The hub takes torque (8 N·m, both ways) from a ratchet handle to a spindle. Datum: lower face, z up.

- A 29 mm flange bears on the lower face.
- Spindle: 7.96 mm, its end at z 16.5; 3 × 26 mm cross pin at z 10.
- Clutch pin: 4.85 × 18 mm at radius 9, axis 3.2 mm off the cross pin's, standing 3.5 mm out of the face, with a 9 mm long spring behind. The cross pin passes its 3.2 mm waist (z 5.2 to 11.3) and so keeps it in.
- Ratchet ring: z 25.55 to 41.85; running lands 24.2 mm (lowest 3.5 mm) and 22 mm (top 2.7 mm), tooth tips 22.3 mm. A 1.2 mm circlip for 22 mm shafts holds it.
- Pawl: 7.8 mm high from z 29.6, on a 2.5 × 22 mm pin 7.9 mm from the axis; the corners of its back swing in to 4.2 mm from the axis, measured along the line from axis to pin.
- Selector: 9.85 mm stem, 19.5 mm long, entering from the top at z 46; 2.5 mm retaining pin across it, 5.2 mm off axis, z 30.3.

8,000 a year.

Nearly everything here is round and on one axis, so the hub is turned from heat-treated 42CrMo4 bar. The pawl's pocket and the clutch bore follow on the mill, and it is blackened.

The spindle's socket is exactly 16.5 mm deep. The spindle bottoms in it, and the cross holes line up for the pin. The clutch bore is 5 mm wide and 23.5 mm deep, which leaves the spring its 9 mm. It keeps 2.5 mm of steel towards the socket and 2.25 mm towards the neck.

The ring runs on a 24.05 mm journal below and the 21.85 mm barrel above, with 0.15 mm of play at each. The barrel also clears the tooth tips.

The pocket is 8 mm high and open to the side, so a cutter reaches it and the pawl slides in. Its floor lies 2.5 mm from the axis, clear of the pawl's back. The pawl's pin is held above and below the pocket.

The part in FreeCAD (millimetres):

```python
"""Hub."""

from math import asin, cos, degrees, radians, sin

import FreeCAD as App
import Part
from FreeCAD import Vector

BREAK, PRESS = 0.5, 0.02  # chamfer of turned edges; interference of the pawl's pin
APEX_Z = 13.5
SHAFT_BORE = 8
SHAFT_END = 89
CLUTCH_Z = 86
HUB_D = 29
HUB_H = 19
NECK_D = 27.5
NECK_TOP = 25.5
BARREL_D = 21.85
BARREL_TOP = 46
CROSS_Z = 10
CROSS_PIN = 3
CROSS_MOUTH = 4
SOCKET_L = APEX_Z + SHAFT_END - CLUTCH_Z  # the shaft's end bottoms in the hub, which lines up the cross holes
DOG_R = 9
DOG_HOLE = 5
WAIST_D = 3.2
DOG_BORE_DEPTH = 23.5
DOG_OFFSET = (WAIST_D + CROSS_PIN) / 2 + 0.1
DOG_TURN = 90 + degrees(asin(DOG_OFFSET / DOG_R))
CIRCLIP_Z = 42.1
CIRCLIP_GROOVE = 21
CIRCLIP_SLOT = 1.3
RING_EDGE = 0.3
JOURNAL_D, JOURNAL_TOP = 24.05, 28.5
PAWL_X = 7.9
PAWL_Z = 29.6
PAWL_H = 7.8
PAWL_PLAY = 0.1
PAWL_PIN = 2.5
PAWL_PIN_DEPTH = 21.3
PAWL_FLOOR = 2.5
KNOB_BORE = 10
KNOB_STEM_L = 19.5
KEEP_X = -5.2
KEEP_Z = 30.3
KEEP_PIN = 2.5

X, Y, Z = Vector(1, 0, 0), Vector(0, 1, 0), Vector(0, 0, 1)


def polar(radius, angle):
    return (radius * cos(radians(angle)), radius * sin(radians(angle)))


def turned(corners):
    """A solid of revolution about z."""
    points = [Vector(x, 0, z) for x, z in corners]
    profile = Part.Face(Part.makePolygon(points + points[:1]))
    return profile.revolve(Vector(0, 0, 0), Z, 360)


def countersunk(diameter, mouth, depth, start, direction):
    """A bore with a 90 degree countersink at its start."""
    bore = Part.makeCylinder(diameter / 2, depth, start, direction)
    return bore.fuse(Part.makeCone(mouth / 2, 0, mouth / 2, start, direction))


def hub_outside():
    r, journal, barrel = HUB_D / 2, JOURNAL_D / 2, BARREL_D / 2
    return [(r - BREAK, 0), (r, BREAK), (r, HUB_H - r + NECK_D / 2), (NECK_D / 2, HUB_H), (NECK_D / 2, NECK_TOP), (journal, NECK_TOP),
            (journal, JOURNAL_TOP - RING_EDGE), (journal - RING_EDGE, JOURNAL_TOP), (barrel, JOURNAL_TOP), (barrel, BARREL_TOP - BREAK), (barrel - BREAK, BARREL_TOP)]


circlip_groove = Part.makeCylinder(HUB_D / 2, CIRCLIP_SLOT, Vector(0, 0, CIRCLIP_Z)).cut(
    Part.makeCylinder(CIRCLIP_GROOVE / 2, CIRCLIP_SLOT, Vector(0, 0, CIRCLIP_Z))
)
pawl_slot = Part.makeBox(
    HUB_D, HUB_D, PAWL_H + 2 * PAWL_PLAY, Vector(PAWL_FLOOR, -HUB_D / 2, PAWL_Z - PAWL_PLAY)
)
dog_bore = Part.makeCylinder(DOG_HOLE / 2, DOG_BORE_DEPTH, Vector(*polar(DOG_R, DOG_TURN), 0))
keep_bore = Part.makeCylinder(KEEP_PIN / 2, HUB_D, Vector(KEEP_X, -HUB_D / 2, KEEP_Z), Y)
knob_bore = countersunk(KNOB_BORE, KNOB_BORE + 2 * BREAK, KNOB_STEM_L + BREAK, Vector(0, 0, BARREL_TOP), -Z)
pawl_pin_bore = Part.makeCylinder((PAWL_PIN - PRESS) / 2, PAWL_PIN_DEPTH, Vector(PAWL_X, 0, BARREL_TOP), -Z)
cross_bore = countersunk(CROSS_PIN, CROSS_MOUTH, 2 * HUB_D, Vector(0, -HUB_D / 2, CROSS_Z), Y)

hub = turned([(0, SOCKET_L), (SHAFT_BORE / 2, SOCKET_L), (SHAFT_BORE / 2, 0), *hub_outside(), (0, BARREL_TOP)])
for cutter in (circlip_groove, knob_bore, pawl_slot, pawl_pin_bore, dog_bore, cross_bore, keep_bore):
    hub = hub.cut(cutter)

result = hub.removeSplitter()
Part.show(result)
```
